A circuit breaker's closing spring can be recharged while the contacts are closed. Firing it then must be impossible, so a small lever has to block the closing shaft. Positions are from the lever's pivot, seen from the right with the front at the left.

- Pivot: a 7 mm stud on the mechanism's right plate, with 4.5 mm between plate and stud head.
- Closing shaft: 8 mm in diameter, 17.3 mm in front and 16.6 mm below. Its end is cut to half, and the flat faces the pivot. It turns anticlockwise and fires after 23°. A finger may press its 10 mm arm with 50 N.
- Breaker open: the rounded end of a crank, 8 mm in radius, stands 35.2 mm behind and 39.4 mm above. It must hold the lever clear of the shaft. Its inner face is 2 mm from the plate.
- Breaker closed: the crank's end has dropped 25 mm and leaves the lever free.
- A spring of 0.5 mm wire, hooked to a post 9.4 mm behind and 27 mm below, turns the lever clockwise.
- 4000 a year.

The lever has an arm for the crank and a nose for the shaft. With the breaker open, the crank holds the arm up and the nose stands 0.6 mm clear of the shaft. When the crank drops, the shaft is still turned from firing, and the nose first rests on its round side. Once the shaft has turned back, the spring brings the lever to its full 9° and the nose moves over the flat.

The nose ends in an arc of 23.7 mm radius about the pivot, 0.3 mm short of the flat. If the shaft is turned, the flat's edge meets this arc after about 9°, well before the 23° that fire. A finger's 50 N × 10 mm / 4 mm gives 125 N there. As the arc is centred on the pivot, this force runs into the stud and cannot lift the nose. A step beside the arc comes to rest against the shaft's round side.

The lever alone does not block one case. A button held in while the spring is recharged keeps the shaft turned by up to 32° and the nose off the flat. Held past 23°, the spring fires as soon as it is charged; held between 9° and 23°, it fires when the button is pushed further. No change to the lever cures this, as the nose cannot turn the shaft back. Nor is it enough for the button to slip off the shaft's arm between 23° and 32°: held at 15° until the spring is charged, it would still fire at 23°.

The button's designer is therefore asked for a hinged tongue that pushes the arm, and for a follower on the crank that pulls the tongue down as the crank drops. The arm hangs from the shaft and ends in a ball of 5 mm. With its top edge 1 mm above the ball's middle, the tongue must drop 1 + 2.5 mm, and 0.5 mm for play: 4 mm. The arm is then free however far the button is in, and the shaft can turn back and let the nose over the flat. When the breaker opens, a light spring lifts the tongue. If the button is still in, the tongue comes up under the ball and takes hold only once the button is released. The lever covers 2.3 mm of the crank's 5 mm width and leaves the rest for the follower. Without this tongue the spring can still be fired with the contacts closed, so the lever must not go into a breaker that lacks it.

The arm is 6 mm wide and reaches 57 mm from the pivot. A thickness of 4 mm turns freely under the stud's head and overlaps the crank by 2.3 mm.

The spring's lug is thinned to 1.6 mm so that the small hook fits through. Pressing and sintering form this step along with the outline.

The part in CadQuery (millimetres):

```python
"""Closing lock. Drawn lifted. It keeps the spring from being fired while the contacts are closed."""

from math import acos, asin, atan2, cos, degrees, dist, radians, sin
import cadquery as cq


def polar(p, r, a):
    return (p[0] + r * cos(radians(a)), p[1] + r * sin(radians(a)))


def bearing(p, q):
    return degrees(atan2(q[1] - p[1], q[0] - p[0]))


O = (0, 0)
MAIN = (44, 200)
DRIVE = (-26, 133)
CLOSE_SHAFT = (-31, 157)
LEAF_T = 4
STUD_BORE = 7.1
ARM_R = 26
ARM_OPEN = 150
ARM_EYE = 8
MOON_LIP = 58
LUG_T = 1.6
ARM_PIN = polar(MAIN, ARM_R, ARM_OPEN)
LOCK_D = 14
LOCK_R = 24
LOCK_ARM = 3
LOCK_TURN = 9
LOCK = polar(CLOSE_SHAFT, -LOCK_R, bearing(CLOSE_SHAFT, DRIVE) - MOON_LIP)
LOCK_LUG = polar(O, 14, -10)  # from the lock's own pivot


def side(x=0):
    """A side view at x, with the lock's pivot at its origin."""
    return cq.Workplane("YZ", origin=(x, 0, 0))


def web(plane, p, r, q, s):
    """Two eyes and the web between their tangents."""
    a, b = bearing(p, q), degrees(acos((r - s) / dist(p, q)))
    return (
        plane.moveTo(*polar(p, r, a + b))
        .threePointArc(polar(p, r, a + 180), polar(p, r, a - b))
        .lineTo(*polar(q, s, a - b))
        .threePointArc(polar(q, s, a), polar(q, s, a + b))
        .close()
    )


def ease(body, corners, r):
    """Rounds the inside corners of an outline."""
    return (
        body.edges("|X")
        .filter(lambda e: any(dist((e.Center().y, e.Center().z), c) < 0.01 for c in corners))
        .fillet(r)
    )


def spring_lug(plane, pivot, r, eye):
    """A lug on a pawl, thin enough for a spring's hook."""
    return web(plane, pivot, r, eye, 3).moveTo(*eye).circle(1).extrude(LUG_T / 2, both=True)


edge = bearing(LOCK, CLOSE_SHAFT) + degrees(atan2(4, LOCK_R)) + LOCK_TURN
arm = bearing(LOCK, ARM_PIN) + degrees(asin((ARM_EYE + LOCK_ARM) / dist(LOCK, ARM_PIN)))
start, end = edge - LOCK_TURN + 1.5, edge + 18
inner, outer = LOCK_R - 0.3, LOCK_R + 4

hub = side().circle(LOCK_D / 2).extrude(LEAF_T)
lever = web(side(), O, LOCK_ARM, polar(O, 54, arm), LOCK_ARM).extrude(LEAF_T)
stepped_sector = (
    side()
    .moveTo(*O)
    .lineTo(*polar(O, inner, start))
    .threePointArc(polar(O, inner, (start + edge) / 2), polar(O, inner, edge))
    .lineTo(*polar(O, outer, edge))
    .threePointArc(polar(O, outer, (edge + end) / 2), polar(O, outer, end))
    .close()
    .extrude(LEAF_T)
)

root = degrees(asin(LOCK_ARM / (LOCK_D / 2)))
corners = [polar(O, LOCK_D / 2, a) for a in (arm - root, arm + root, start, end)]
corners.append(polar(O, inner, edge))

body = ease(hub.union(lever).union(stepped_sector), corners, 0.3)
body = body.union(spring_lug(side(LEAF_T / 2), O, 4.5, LOCK_LUG))
result = body.cut(side().circle(STUD_BORE / 2).extrude(LEAF_T))
```
